A plastic cleaning disc must be driven by a steel shaft and come off for service with one screw. Your part is the core between them, and the disc will be moulded round it.

Take the shaft's shoulder as zero and measure downward. The shaft below it is 7.93 mm across with two flats 5.5 mm apart, and ends at 7 mm with an M3 thread in its end. A screw with a 9 mm washer pulls the core up against the shoulder and must keep it tight. The disc's boss is 17.6 mm across and reaches from 1.2 to 6.8 mm.

Torque is 2 N m at the peak and reverses. Thrust is 200 N toward the shoulder, 70 N away from it. It lives in water and household cleaner. The robot has two, so 100,000 are needed each year.

The bore with two flats and the outer grip are both profiles along one axis, but the lobes stand between two round ends. Pressing that from powder would take a ring punch round an end, and between the lobes its wall would be only 0.3 mm thick: it would break. So the core is injection-moulded from stainless powder and sintered (MIM). The mould parts at a face of the lobes, and at 100,000 a year each part comes from the furnace with no machining. Stainless powder stands the water.

The core is 7.5 mm long, 0.5 mm more than the shaft's end, so the washer bears on it and clamps steel to steel; no plastic creeps in the joint. The bore has 0.06 mm play on diameter and flats. The body is 11 mm across, leaving a 1.5 mm wall.

Six round lobes reach out to 7.3 mm radius to drive the plastic. At 2 N m each carries about 51 N, on a face of 1.5 x 2.4 mm: 14 MPa. They are only 2.4 mm thick and lie in the middle of the boss, so plastic closes over and under them and holds the disc against thrust.

The part in CadQuery (millimetres):

```python
"""Disc hub. It takes the shaft's flats, and the screw clamps it to their shoulder, steel on steel; its lobes drive the disc.

The shoulder is at z = 15, and the shaft points down from it to its end at z = 8.
"""

import cadquery as cq

SHAFT_D = 7.93
FLATS = 5.5
FLATS_Z = 15
HUB_D = 11
HUB_Z = 7.5
HUB_PLAY = 0.06
HUB_LOBES, HUB_LOBE_D, HUB_LOBE_Z, HUB_STAR_R = 6, 4, (9.8, 12.2), 7.3


def hub_star():
    root, tip = HUB_LOBE_Z
    return (
        cq.Workplane("XY", origin=(0, 0, root))
        .circle(HUB_D / 2 + 0.3)
        .extrude(tip - root)
        .polarArray(HUB_STAR_R - HUB_LOBE_D / 2, 0, 360, HUB_LOBES)
        .circle(HUB_LOBE_D / 2)
        .extrude(tip - root)
    )


def hub_body():
    """The outside of the disc's hub."""
    return (
        cq.Workplane("XY", origin=(0, 0, HUB_Z))
        .circle(HUB_D / 2)
        .extrude(FLATS_Z - HUB_Z)
        .union(hub_star())
    )


def hub_bore():
    plane = cq.Workplane("XY", origin=(0, 0, HUB_Z))
    flats = plane.rect(HUB_D, FLATS + HUB_PLAY).extrude(FLATS_Z - HUB_Z)
    return plane.circle((SHAFT_D + HUB_PLAY) / 2).extrude(FLATS_Z - HUB_Z).intersect(flats)


result = hub_body().cut(hub_bore())
```
